This knob works the gas tap of a tabletop barbecue. The user pushes it in, then turns it. Distances run forward from the tap's front face.

- Spindle: 8 mm, flat at 6.5 mm, ending at 32 mm. The flat faces up at "off".
- A bought spring sleeve, D-shaped, 0.3 mm thick and 8 mm long, grips the spindle's last 8 mm and holds itself in the knob by barbs.
- Travel: 3 mm inward, 210 degrees round.
- Behind the knob, two screw heads, 8 mm across and 33 mm apart, reach to 7.6 mm.
- It sits in an arch of 23 mm radius about the spindle.
- Its setting is read against marks above it.
- Outdoor use, near a hot bowl; turned with bare fingers.
- 20,000 a year.

Glass-filled nylon, PA6-GF30, keeps its stiffness when warm and can be injection moulded with the D-shaped seat in it.

The body is 42 mm across at the rear, which leaves 2 mm to the arch, and narrows to 39 mm at the tip for draft. It starts 12 mm from the tap. Pushed in 3 mm, it still clears the screw heads by 1.4 mm.

A solid knob would sink and warp, so it is a 2.5 mm shell with a central hub and three ribs. The hub's socket is 20 mm deep. Only the last 8 mm fit the spring sleeve; before that the bore is wider and round, which leads the spindle in.

A 12 mm groove at the tip lies on the flat's side, so it points up at "off" and can be read against the marks.

The model, in CadQuery:

```python
"""Knob.

Its rear face lies on z = 0, 12 mm forward of the tap's front face; z runs forward, and y points up at "off".
TAP_Y and KNOB_Y place the tap's front face and the knob's rear in the whole barbecue, where y runs rearward.
"""

import math
import cadquery as cq

MOULD_R = 0.7
TAP_Y = -157
PLASTIC_WALL = 2.5
RIB_PLASTIC = 1.2
KNOB_Y, KNOB_L, KNOB_D, KNOB_TIP_D = -169, 41, 42, 39
HUB_D, KNOB_SEAT, INDEX_W, INDEX_L = 14.5, 8, 1.6, 12
SPRING_T = 0.3
SPINDLE_D = 8
SPINDLE_FLAT = 6.5
SPINDLE_OUT = 32
SOCKET = SPINDLE_OUT - (TAP_Y - KNOB_Y)


def slope(angle):
    return math.tan(math.radians(angle))


def d_section(grow):
    """Room for the tap's D spindle, 8 with a flat at 6.5."""
    r = SPINDLE_D / 2 + grow
    flat = SPINDLE_FLAT - SPINDLE_D / 2 + grow
    x = math.sqrt(r**2 - flat**2)
    return cq.Workplane("XY").moveTo(-x, flat).threePointArc((0, -r), (x, flat)).close()


w = PLASTIC_WALL
ceiling = KNOB_L - w
rib_end = ceiling - KNOB_L / 2

knob = (
    cq.Workplane(obj=cq.Solid.makeCone(KNOB_D / 2, KNOB_TIP_D / 2, KNOB_L))
    .faces(">Z")
    .edges()
    .fillet(1)
    .cut(cq.Solid.makeCone(KNOB_D / 2 - w, KNOB_TIP_D / 2 - w, ceiling))
)

hub_r = (HUB_D - 1) / 2
knob = knob.union(cq.Solid.makeCone(hub_r, hub_r + ceiling * slope(0.7), ceiling))

rib_l, rib_t = (KNOB_TIP_D - HUB_D) / 2, RIB_PLASTIC + 0.3
draft = KNOB_L * slope(0.7)  # both sides together, over half the knob's length
rib = (
    cq.Workplane("XY", origin=((HUB_D + KNOB_TIP_D - w) / 4 - 0.3, 0, ceiling))
    .rect(rib_l, rib_t)
    .workplane(offset=-KNOB_L / 2)
    .rect(rib_l - draft, rib_t - draft)
    .loft()
)
for angle in (30, 150, 270):
    knob = knob.union(rib.rotate((0, 0, 0), (0, 0, 1), angle))

# inside corners: round the ceiling, up the ribs and under their ends
knob = (
    knob.edges()
    .filter(
        lambda e: rib_end + 5 < e.Center().z < ceiling + 0.1
        or (abs(e.Center().z - rib_end) < 0.1 and e.Length() < 2)
    )
    .fillet(MOULD_R)
)

knob = knob.cut(d_section(SPRING_T).extrude(SOCKET))
knob = knob.cut(
    cq.Solid.makeCone(
        SPINDLE_D / 2 + SPRING_T + 0.3, SPINDLE_D / 2 + SPRING_T + 0.1, SOCKET - KNOB_SEAT
    )
)
knob = knob.cut(
    cq.Workplane("XY", origin=(0, -0.5, SOCKET)).circle(2.9).extrude(ceiling - SOCKET, taper=0.7)
)
knob = knob.edges(cq.selectors.NearestToPointSelector((0, -0.5, ceiling))).fillet(MOULD_R)

# index groove
knob = knob.cut(
    cq.Solid.makeCone(
        INDEX_W / 2,
        INDEX_W / 2 + 0.3,
        INDEX_L,
        pnt=cq.Vector(0, KNOB_TIP_D / 2 + 0.2, KNOB_L - INDEX_L),
    )
)

result = knob
```
